Riders turn this nut by hand, often in gloves, to take up a brake cable.

Requirements:
- It runs on an M6 x 1 barrel whose thread is interrupted by two flats, 4.8 mm apart.
- It bears on the flat end of an aluminium eye, 10.5 mm across, with up to 600 N in a hard stop, and is turned there with the brake released.
- The barrel's head stands 6.5 mm above the eye when the adjuster is fully in; the nut must fit between.
- A stock rubber ring, 10 mm bore and 3 mm cord, gives the grip and must stay on.
- It lives outdoors in rain and salt.
- 60,000 are needed a year.

At 5 mm thick, the nut leaves 1.5 mm under the barrel's head and has five turns of thread for the 600 N. It is 13.5 mm across, so it covers the whole face of the eye.

The rubber ring sits in a groove 3.1 mm wide with a floor of 10.4 mm diameter. That stretches its 10 mm bore by 4 percent, which holds it in place. The ring stands about 1.4 mm proud all round, so fingers touch rubber and not metal. A flange of almost 1 mm on each side keeps it from rolling off, and 2.2 mm of metal remains between groove and thread.

Everything is round about one axis, so the nut is turned, grooved, drilled, tapped and parted off in one chucking. 6061-T6 cuts cleanly, is light and anodises well against salt. The outer edges of both end faces are chamfered 0.4 mm.

CAD program (CadQuery, mm):

```python
"""Adjuster nut."""

import cadquery as cq

BARREL_D = 6
WHEEL_D, WHEEL_T, WHEEL_CHAMFER = 13.5, 5, 0.4
RING_BORE, RING_CORD = 10, 3
RING_SEAT_D, RING_SEAT_W = RING_BORE + 0.4, RING_CORD + 0.1

ring_seat = (
    cq.Workplane("XY")
    .circle(WHEEL_D)
    .circle(RING_SEAT_D / 2)
    .extrude(RING_SEAT_W / 2, both=True)
)

nut = (
    cq.Workplane("XY")
    .circle(WHEEL_D / 2)
    .extrude(WHEEL_T / 2, both=True)
    .faces("<Z or >Z")
    .edges()
    .chamfer(WHEEL_CHAMFER)
    .cut(ring_seat)
    .faces(">Z")
    .workplane(origin=(0, 0, 0))
    .hole(BARREL_D)
)

result = nut
```
